Coolant at 4 bar has to cross from a standing steel ring into a steel tool disc that turns beneath it in steps of 30 degrees, at up to 0.45 m/s where they meet. The disc's top face is the datum. The standing ring begins 1 mm above it and has a pocket 18 mm in diameter, whose floor is at 22.4 mm; a 10.5 mm passage enters through the floor. An O-ring 12 × 3 lies against that floor and needs a space 2.4 mm high. Twelve mouths of 10.5 mm pass under the pocket in turn. The part in the pocket must seal on the disc, follow small errors in its height, and wear before the disc does. One goes into each of 20 machines a year.

A bush that floats in the pocket can follow the disc, and the squeezed O-ring behind it serves as both seal and spring. I turn it complete from C360 brass bar. Brass slides well on wet steel, doesn't rust, and is softer than the disc, so the cheap part takes the wear.

The length is 22.4 − 2.4 = 20 mm, which squeezes the 3 mm cord by a fifth. Of that length, 19 mm is guided in the pocket, so the bush can't tip as the disc drags it sideways. The outside is 17.92 mm, leaving 0.08 mm to slide in. The bore matches the passage at 10.5 mm and doesn't throttle the flow.

Chamfers of 0.5 mm take the sharp edges off and leave a sealing face 2.7 mm wide. Between stations this face lies on plain steel and closes the passage.

The part in build123d (millimetres):

```python
"""Coolant bush. It floats in the fixed ring and bears on the tool disc."""

from itertools import pairwise
from build123d import *

ADD = Mode.ADD
PLAY = 0.04
COOLANT_D = 10.5
COOLANT_BUSH = (18, 20)


def revolved(profile, mode=ADD):
    with BuildSketch(Plane.XZ) as section:
        Polygon(*profile, align=None)
    revolve(section.sketch, Axis.Z, mode=mode)


def staircase(start, steps):
    """The (r, z) corners of steps given as (diameter, z where it ends)."""
    ends = [start, *(z for _, z in steps)]
    return [(d / 2, z) for (d, _), span in zip(steps, pairwise(ends)) for z in span]


def turned(start, outside, bore=0, edge=1):
    """A stepped round about z with its outer corners chamfered; bore is a diameter, or steps like outside."""
    inside = bore if isinstance(bore, list) else [(bore, outside[-1][1])]
    corners = [Vector(p) for p in staircase(start, outside) + staircase(start, inside)[::-1]]
    profile = []
    for a, b, c in zip(corners[-1:] + corners, corners, corners[1:] + corners[:1]):
        size = min(edge, (b - a).length / 3, (c - b).length / 3)
        if size and b.X and (b - a).cross(c - b).Z > 0:
            profile += [b + (a - b).normalized() * size, b + (c - b).normalized() * size]
        else:
            profile.append(b)
    revolved(profile)


bore = COOLANT_D
outside = COOLANT_BUSH[0] - 2 * PLAY
height = COOLANT_BUSH[1]
edge = 0.5

with BuildPart() as ring:
    turned(0, [(outside, height)], bore, edge)

result = ring.part
```
